A robotic mower needs at least 1.3 kg of ballast under its nose to keep the front wheels down on climbs; 2,000 a year. Datum: the level seat above it, 388 mm ahead of the rear axle.

Four M5 threads open downward in the seat, 5 mm ahead of the datum and 21 behind it, 20 mm to each side. Two 4 mm pins hang 4.5 mm below the seat on the centreline, 11 ahead and 21 behind. The moving bumper comes to 34 mm ahead, the blade guard begins 50 behind, and screwdrivers pass 33 to each side. Nothing, screw heads included, may hang lower than 63 mm. It gets wet and sees knocks of 30 g.

The room is 84 × 66 × 63 mm, about 350 cm³. Filled with aluminium it would hold less than 1 kg, so the ballast needs a denser metal. Mild steel is cheap, and a block flame-cut from 50 mm plate needs no pattern or die.

At 60 × 58 × 50 mm, less its holes and 6 mm corners, it weighs 167.5 cm³ × 7.85 = 1.31 kg. Its front face stays 4 mm clear of the bumper, and with 5 mm screw heads below it hangs 55 mm down.

Four 5.5 mm holes run right through for long M5 screws. A 30 g knock is 1.31 × 9.81 × 30 = 386 N. Straight down, the front pair takes most of it, 386 × 21 / 26 = 312 N, or 156 N on each screw. Fore and aft, it acts 25 mm below the seat and pulls one pair with 386 × 25 / 26 = 371 N, or 186 N on each, which is little for an M5 screw. Two blind holes of 4.5 mm take the pins; they lie unevenly about the middle, so the block goes on only one way round. Powder coating keeps the rust off.

The model, in CadQuery:

```python
"""Nose weight. The origin is the middle of its underside, 50 mm below the seat; z points up and -x ahead. The places in the constants are measured from the rear axle."""

import cadquery as cq

WEIGHT_X, WEIGHT, WEIGHT_CORNER = -388.0, (60.0, 58.0, 50.0), 6.0  # a block of steel plate under the nose
WEIGHT_SCREW_X, WEIGHT_SCREW_Y, WEIGHT_CLEAR = (-393.0, -367.0), 20.0, 5.5  # places of the M5 screws, and the width of their holes
WEIGHT_SCREWS = [(x, s * WEIGHT_SCREW_Y) for x in WEIGHT_SCREW_X for s in (-1, 1)]
WEIGHT_PINS = [(-399, 0), (-367, 0)]
WEIGHT_PIN_HOLE = (4.5, 6.0)


def turned(*profile):
    """A body of revolution about z through the points (radius, z)."""
    return cq.Workplane("XZ").polyline(profile).close().revolve(360, (0, 0, 0), (0, 1, 0))


d, deep = WEIGHT_PIN_HOLE
weight = (
    cq.Workplane("XY")
    .box(*WEIGHT, centered=(True, True, False))
    .edges("|Z")
    .fillet(WEIGHT_CORNER)
    .faces(">Z")
    .workplane(origin=(0, 0, 0))
    .pushPoints([(x - WEIGHT_X, y) for x, y in WEIGHT_SCREWS])
    .hole(WEIGHT_CLEAR)
)
pin_hole = turned((0, 0), (d / 2, 0), (d / 2, -deep), (0, -deep - 0.3 * d))
for x, y in WEIGHT_PINS:
    weight = weight.cut(pin_hole.translate((x - WEIGHT_X, y, WEIGHT[2])))

result = weight
```
